A lunar rover's plasma probe rides on a telescopic boom. This part houses the stowed boom and ties it to the rover. All stations are in mm along the boom's axis, outward from the rover's skin.

- A seat inside the skin has a flat face at -26, 50 in diameter and looking inward, a 24.1 bore, and three M3 threads on a 40 circle at 0, 135 and 225°.
- The boom's fixed tube is 14 in diameter, from -145 to 15. It carries a signal and must stay 1.5 or more from metal.
- Two insulating rings, 19.94 outside and 12 long, hold it at -150 to -138 and at 3 to 15.
- A cap closes the inner end at -163. It enters 6.5 with an M22 × 1 male thread.
- Extended on Earth, the boom loads the housing with about 0.6 N·m.
- Need: 4 a year.

The part is a tube 184 mm long, from -163 to 21, in 6061. The middle bore is 18 mm, which keeps 2 mm of free space round the 14 mm boom. At each end it opens to 20 mm for an insulating ring, and the steps at 3 and -138 are the shoulders that fix the rings' positions.

The cap's M22 thread sets the outside: 26 mm leaves a 2 mm wall over it. A relief behind the thread lets the tool run out. The nose is 24 mm, to pass through the seat, and still has 2 mm round the front ring.

A flange 49 mm across and 5 thick lands on the seat's inner face, with three clearance holes. The canister therefore goes in and comes out from inside the skin. The 0.6 N·m is small for this section.

Everything but the holes is round, so it is turned: body and threaded end first, then nose and flange. The screw holes follow in a jig, and the part is anodised.

CAD program (OpenSCAD, mm):

```openscad
// Boom canister.

$fn = 96;
eps = 0.01;

CLEAR_3 = 3.4;
LEAD = 0.4;  // lead-in chamfers
SEAT_Z = -26;
SEAT_D = 50;
SEAT_PCD = 40;
SEAT_ANGLES = [0, 135, 225];
CAN_FROM = -163;
CAN_TO = 15;
CAN_D = 26;
NOSE_D = 24;
CAN_FLANGE = 5;
CAN_THREAD = 22;
BUSH_D = 20;
BUSH_L = 12;
BUSH_REAR = -150;
NOSE_TO = 21;

flange = SEAT_Z - CAN_FLANGE;
relief = CAN_FROM + 7;

function polar(r, degrees) = [r * cos(degrees), r * sin(degrees)];

function toward(a, b, distance) = a + distance * (b - a) / norm(b - a);

// A body of revolution about z through [diameter, z] corners, each with its chamfer if it has one.
module turned(corners) {
    n = len(corners);
    p = [for (c = corners) [c[0] / 2, c[1]]];
    rotate_extrude()
        polygon([for (i = [0 : n - 1])
            each len(corners[i]) == 3
                ? [toward(p[i], p[(i + n - 1) % n], corners[i][2]),
                   toward(p[i], p[(i + 1) % n], corners[i][2])]
                : [p[i]]]);
}

module drilled(places, d, depth) {
    for (place = places)
        translate([place[0], place[1], place[2] - depth - eps])
            cylinder(d = d, h = depth + 2 * eps);
}

difference() {
    turned([
        [CAN_THREAD, CAN_FROM],
        [CAN_D, CAN_FROM, LEAD],
        [CAN_D, flange],
        [SEAT_D - 1, flange, LEAD],
        [SEAT_D - 1, SEAT_Z, LEAD],
        [NOSE_D, SEAT_Z],
        [NOSE_D, NOSE_TO, LEAD],
        [BUSH_D, NOSE_TO, LEAD],
        [BUSH_D, CAN_TO - BUSH_L],
        [18, CAN_TO - BUSH_L],
        [18, BUSH_REAR + BUSH_L],
        [BUSH_D, BUSH_REAR + BUSH_L],
        // M22 x 1 and its relief
        [BUSH_D, relief + 2],
        [CAN_THREAD + 0.2, relief + 2],
        [CAN_THREAD + 0.2, relief],
        [CAN_THREAD, relief]
    ]);
    drilled([for (a = SEAT_ANGLES) concat(polar(SEAT_PCD / 2, a), SEAT_Z)], CLEAR_3, CAN_FLANGE);
}
```
